Two vertical guide rails carry the spindle slide of a router, and each needs a base that holds it off the saddle plate. The rail is 20 wide and 660 long, with eleven M5 holes at 60 pitch; its lower end stands 10 mm above the saddle's lower edge. Rail and carriage together are 30 high, but the slide must run 60 from the saddle, because a ball screw and a nut housing 56 deep lie between them. The saddle is 755 high, and a motor plate lies across its top edge and over both bases. Cutting puts about 0.65 kN on one carriage, across or away from the rail. Eighty are needed a year.

The height follows from the gap: 60 less the 30 of rail and carriage leaves 30 mm. That gives the 56 mm nut housing 4 mm of air in all.

The riser is a 6061-T6 bar, 25 wide, with a milled seat for the rail and a shoulder 2 mm high to push it against. It is 745 long, 85 more than the rail. Its upper end comes level with the saddle's top edge, so the motor plate rests on it too.

Eleven 5.5 holes go right through. Long M5 screws clamp rail and riser to the saddle together, and the riser needs no screws of its own. They have play, though, so two 10 mm dowels, 540 apart, fix the line. Their holes lie midway between rail screws. They are reamed with the saddle's after the riser has been lined up.

CAD program (OpenSCAD, mm):

```openscad
// Z riser, lying on the saddle's face at z = 0. x runs up the saddle from the rail's middle, which is 340 above the saddle's lower edge.

$fn = 96;

CLEAR = 5.5;  // M5
DOWEL = 10;
RAIL_W = 20;
RAIL_PITCH = 60;
SHOULDER = 2;  // height of the edge that a rail or rack is pushed against
Z_RAIL_L = 660;
Z_RAIL_V = 340;
RISER = [745, 25, 30];
RISER_DOWELS = [70, 610];  // above the saddle's lower edge
eps = 0.01;

function row(count, pitch, y = 0) = [for (k = [0 : count - 1]) [(k - (count - 1) / 2) * pitch, y]];

function rail_holes(length) = row(floor(length / RAIL_PITCH), RAIL_PITCH);

module slab(x0, x1, y0, y1, z0, z1) {
    translate([x0, y0, z0])
        cube([x1 - x0, y1 - y0, z1 - z0]);
}

// Through holes from the face at height z down to z = 0.
module holes(z, spots, d) {
    for (p = spots)
        translate([p[0], p[1], -eps])
            cylinder(d = d, h = z + 2 * eps);
}

// Chamfers the mouths of the bores d at height z.
module lead_in(z, spots, d, size = 0.5) {
    for (p = spots)
        translate([p[0], p[1], z - size])
            cylinder(r1 = d / 2, r2 = d / 2 + size + eps, h = size + eps);
}

length = RISER[0];
width = RISER[1];
height = RISER[2];
start = -Z_RAIL_L / 2;
dowels = [for (v = RISER_DOWELS) [v - Z_RAIL_V, 0]];

difference() {
    slab(start, start + length, -width / 2, width / 2, 0, height + SHOULDER);
    slab(start - eps, start + length + eps, -RAIL_W / 2, width / 2 + eps, height, height + SHOULDER + eps);
    holes(height, rail_holes(Z_RAIL_L), CLEAR);
    holes(height, dowels, DOWEL);  // H7
    lead_in(height, dowels, DOWEL);
}
```
